A 2 kg gimbal with its camera rests on eight isolators under a drone whose rotors hum near 100 Hz, and no more than a tenth of that may reach the camera. Each isolator stands between two horizontal aluminium plates, 3 mm thick, whose facing sides are 10.5 mm apart; both have a 12 mm hole on the same axis. It carries 2.5 N at rest, must stay in both plates when the aircraft is tipped or turned over (on its nose or tail, the low-hung gimbal pulls the outermost isolators with about 6 N), and has to be fitted and replaced by hand. It works outdoors from 0 to 40 °C. 8,000 a year.

To pass a tenth at 100 Hz, the gimbal must float below about 30 Hz. That allows 9 N/mm per isolator, and softer is better as long as it doesn't sag much.

I make a hollow ball, 17 mm across at the belly, with a wall of 1 mm in silicone of 40 Shore A. I estimate 3.5 N/mm. Eight of them then give √(28,000 / 2) / 2π ≈ 19 Hz, about 4% transmission without damping, and 0.7 mm of sag. The stiffness has to be measured on moulded samples.

At each end a 12 mm neck fills the plate's hole, between a shoulder 0.7 mm proud inside and a lip 1.2 mm proud outside. The lip takes the pull when the load reverses, but I haven't shown that it holds 6 N: a neck that folds for fitting can fold under a pull too. The pull-out force has to be measured on the same samples. If it is below 12 N, twice the pull, a stiff ring 10.3 mm across and 4 mm long must be pushed into each neck after fitting. A 10 mm bore runs right through, so the neck folds inward and the lip can be pushed through by hand. Silicone stays soft in the cold. A split mould releases the undercuts outside, and the ball is stretched off its core, whose 15 mm belly widens the 10 mm bore by half.

The model, in FreeCAD:

```python
"""Gimbal ball. Thin-walled ball of 40 Shore A and 3.5 N/mm: eight of them carry gimbal and camera at about 19 Hz, a fifth of the rotors' speed in hover."""

import FreeCAD as App
import Part
from FreeCAD import Vector

MOUNT_T = 3
BALL_H = 10.5
BALL_D = 17
BALL_NECK = 12
BALL_WALL, BALL_SHOULDER = 1, 0.7

neck, half, end = BALL_NECK / 2, BALL_H / 2, BALL_H / 2 + MOUNT_T + 1.2
bore, shoulder, lip = neck - BALL_WALL, neck + BALL_SHOULDER, neck + 1.2

top, bottom = [
    Part.makePolygon([Vector(r, 0, way * z) for r, z in ((shoulder, half), (neck, half), (neck, half + MOUNT_T), (lip, half + MOUNT_T), (lip, end), (bore, end), (bore, half))])
    for way in (1, -1)
]
outer, inner = [
    Part.Arc(Vector(rim, 0, -half), Vector(belly, 0, 0), Vector(rim, 0, half)).toShape()
    for rim, belly in ((shoulder, BALL_D / 2), (bore, BALL_D / 2 - BALL_WALL))
]

profile = Part.Face(Part.Wire(top.Edges + [inner] + bottom.Edges[::-1] + [outer]))
ball = Part.makeSolid(profile.revolve(Vector(0, 0, 0), Vector(0, 0, 1), 360).Shells[0])

result = ball
Part.show(result)
```
